- The bearing on which a fruit peeler's turntable turns, while a faster shaft runs through its middle.
- Datum: the frame's upper face on the turntable's axis. The frame is 9.5 mm thick there; its hole is made to suit.
- On the face stands a fixed cam hub, 7.5 mm high with a 12 mm bore.
- The turntable's hub sits on that, from 7.5 to 27.7 mm, also bored 12 mm. It must be held down with 0.3 mm of end play.
- Inside: a 7.9 mm shaft, with a gear at each end that needs a thrust face. The lower gear's top is 11.3 mm below the datum.
- Load from the drive, with the handle stalled: 200 N sideways at 28 mm, with a 6.5 N m tilting moment at right angles.
- Hand-oiled, and juice gets in.
- 4,000 a year.

Steel shaft inside, iron turntable outside, oil only when someone remembers: phosphor bronze suits both surfaces, so one turned piece does both bearings.

The outside is 11.94 mm, for 0.06 mm of play in the turntable. The seat steps down to 11 mm, and the shoulder lands on the frame, so pressing always stops at the same height. The flange's underside is then 28 mm up, which gives the 0.3 mm of end play. The flange is 18 mm across and 1.5 mm thick, and its top carries the upper gear.

The seat is 11 mm long and passes 1.5 mm through the frame, so the lower gear rubs on bronze, not on the casting.

The weakest section is the seat, 11 mm outside and 8 mm inside. The two moments combine to √(5.6² + 6.5²) = 8.6 N m, which over 94 mm³ is 91 MPa. Bronze holds that. Whatever stalls the turntable pushes on the sleeve too, so a stall is to be tested.

The part in OpenSCAD (millimetres):

```openscad
/*
Pivot sleeve, upside down: z = 0 is the flange's top, 29.5 mm above the datum, and the seat points up.

BEAM_Z, CAM_Z and SLEEVE_TOP are heights in the whole product, where the datum is at 23.
*/

$fn = 96;

PIVOT_PLAY = 0.06;
TIGHT = 0.012;  // on a seat in a reamed bore; its knurl stands about 0.1 higher and bites in
EDGE = 0.4;  // chamfer on turned pieces
CENTRE_D = 8;
BEAM_Z = 13.5;  // underside and top of the beam below the turntable
CAM_Z = 23;
SLEEVE_D = 12;
SLEEVE_SEAT_D = 11;
SLEEVE_FLANGE_D = 18;
SLEEVE_FLANGE_T = 1.5;
SLEEVE_TOP = 52.5;
SLEEVE_NOSE = 1.5;

// [diameter, length] of each step, from z = 0 up
SLEEVE = [
    [SLEEVE_FLANGE_D, SLEEVE_FLANGE_T],
    [SLEEVE_D - PIVOT_PLAY, SLEEVE_TOP - SLEEVE_FLANGE_T - CAM_Z],
    [SLEEVE_SEAT_D + TIGHT, CAM_Z - BEAM_Z + SLEEVE_NOSE]
];

module pivot_sleeve() {
    r = [for (step = SLEEVE) step[0] / 2];
    z1 = SLEEVE[0][1];
    z2 = z1 + SLEEVE[1][1];
    z3 = z2 + SLEEVE[2][1];

    rotate_extrude()
        polygon([
            [CENTRE_D / 2, 0],
            [r[0] - EDGE, 0],
            [r[0], EDGE],
            [r[0], z1],
            [r[1], z1],
            [r[1], z2],
            [r[2], z2],
            [r[2], z3 - EDGE],
            [r[2] - EDGE, z3],
            [CENTRE_D / 2, z3]
        ]);
}

pivot_sleeve();
```
